- Sets how far a hand-pushed carriage enters under a deck. The depth is adjusted with a wafer carrier standing on that deck.
- Datum: stop face x 0, with x toward the carriage; centreline y 0; bed top z 0.
- Carriage: ends at x 5, underside at z 11. When it is in, a window in it is open above x 66 to 216, y -28 to 28. Its guide blocks leave 88 mm between them.
- Deck: underside z 28, covers everything up to x 173. Behind x -15 there is an opening 96 mm wide.
- Bed: 8 mm T-grooves at y -20 and 20.
- To be held: a damper M10 x 1 at y 34, z 13.5, with a 13 mm nut in front; a rubber buffer 5 high with M4 stud at y 0, z 17.5; a magnet 10 x 5 at y -34, z 17.5, its face 4 mm from the carriage.
- The damper pushes with 40 N.
- 20 a year.

The stop has to act under the deck but be adjusted outside it. So it has a head at the stop face and a tail that runs out to a foot at x 179 to 203. Two M6 screws at x 191 go into sliding nuts, and a key reaches them through the carriage's window.

It is milled from one piece of 6061 plate. The head is 14 x 84 x 24 mm, 4 mm below the deck, with two through threads and a through hole for the magnet, which stands 1 mm proud. The tail is 9 mm thick, so the carriage passes 2 mm above it, and the screw heads are sunk.

The magnet's 10.2 mm hole runs right through the head, so that it can be drilled from behind. A blind pocket would open toward the tail, and its cutter would have to reach more than 200 mm, with its axis only 8.5 mm above the foot. The hole has no floor to set the magnet's depth, so the magnet is glued in against a gauge with a 1 mm step, held on the stop face.

Between head and foot the tail narrows to 36 mm, which clears the damper's nut. The damper pulls on it 34 mm off centre: 40 N x 34 mm is 1.4 Nm, and the head moves sideways by only about 0.01 mm.

The model, in FreeCAD:

```python
"""Depth stop. Its tail runs out from under the deck, so that the carriage's depth is set with a carrier in place.

The origin lies on the bed, under the middle of the head: the stop face is at x 7.
"""

import FreeCAD as App
import Part
from FreeCAD import Vector

X = Vector(1, 0, 0)
Z = Vector(0, 0, 1)
NEAR, FAR = -1, 1  # the operator stands on the near side
SIDES = (NEAR, FAR)
CLEARANCE_DRILL = {2.5: 2.9, 3: 3.4, 4: 4.5, 5: 5.5, 6: 6.6, 8: 9}
COUNTERBORE = {3: 6, 4: 7.5, 5: 9, 6: 11, 8: 15}
CAP = "ISO4762"
HEADS = {  # diameter, height, key
    CAP: {3: (5.5, 3, 2.5), 4: (7, 4, 3), 5: (8.5, 5, 4), 6: (10, 6, 5), 8: (13, 8, 6)},
}
HEAD_UNDER = 0.2  # of a sunk head, below the face
CELL = 40
HALF_CELL = CELL / 2
FOOT_H = 5
BASE_Z = FOOT_H
FLOOR_Z = BASE_Z + CELL
STROKE = 340
CARRIAGE_X = (524, 791)
STOP_L = 14
STOP_W = 84
STOP_H = 24
STOP_TAIL_T, STOP_TAIL_W, STOP_TAIL_R, STOP_FOOT_L, STOP_TAIL_SCREW_X = 9, 36, 7, 24, 370
BUFFER_H = 5
BUFFER_THREAD = 4
BUFFER_Z = 62.5
ABSORBER_M = 10
ABSORBER_Z = 58.5
CATCH_ASIDE = 34
CATCH_HOLE_D = 10.2

STOP_X = CARRIAGE_X[0] - STROKE - BUFFER_H - STOP_L / 2
DEPTH_STOP_SCREW = 6


def about(middle, size):
    return middle - size / 2, middle + size / 2


def drill(shape, mouth, way, d, depth):
    """A hole from the mouth into the shape, along way."""
    return shape.cut(Part.makeCylinder(d / 2, depth, mouth, way))


def stop_head():
    face = STOP_L / 2
    head = Part.makeBox(STOP_L, STOP_W, STOP_H, Vector(-STOP_L / 2, -STOP_W / 2, 0))
    head = drill(head, Vector(face, 0, BUFFER_Z - FLOOR_Z), -X, BUFFER_THREAD, STOP_L)
    head = drill(head, Vector(face, CATCH_ASIDE, ABSORBER_Z - FLOOR_Z), -X, ABSORBER_M, STOP_L)
    # the magnet's hole, drilled from behind; the magnet is glued in 1 proud of the stop face
    return drill(head, Vector(face, -CATCH_ASIDE, BUFFER_Z - FLOOR_Z), -X, CATCH_HOLE_D, STOP_L)


def stop_tail():
    screw_x = STOP_TAIL_SCREW_X - STOP_X
    face, foot = STOP_L / 2, about(screw_x, STOP_FOOT_L)
    tail = Part.makeBox(foot[1] - face, STOP_W, STOP_TAIL_T, Vector(face, -STOP_W / 2, 0))
    for side in SIDES:  # waisted, to clear the damper's nut
        low, high = sorted((side * STOP_TAIL_W / 2, side * STOP_W))
        waist = Part.makeBox(foot[0] - face, high - low, STOP_TAIL_T, Vector(face, low, 0))
        upright = [e for e in waist.Edges if e.BoundBox.ZLength > STOP_TAIL_T / 2]
        tail = tail.cut(waist.makeFillet(STOP_TAIL_R, upright))

    # cap screws, their heads just under the face
    sink = HEADS[CAP][DEPTH_STOP_SCREW][1] + HEAD_UNDER
    grip = STOP_TAIL_T - sink
    for side in SIDES:
        y = side * HALF_CELL
        tail = drill(tail, Vector(screw_x, y, 0), Z, CLEARANCE_DRILL[DEPTH_STOP_SCREW], STOP_TAIL_T)
        tail = drill(tail, Vector(screw_x, y, grip), Z, COUNTERBORE[DEPTH_STOP_SCREW], sink)
    return tail


stop = stop_head().fuse(stop_tail()).removeSplitter()

result = stop
Part.show(result)
```
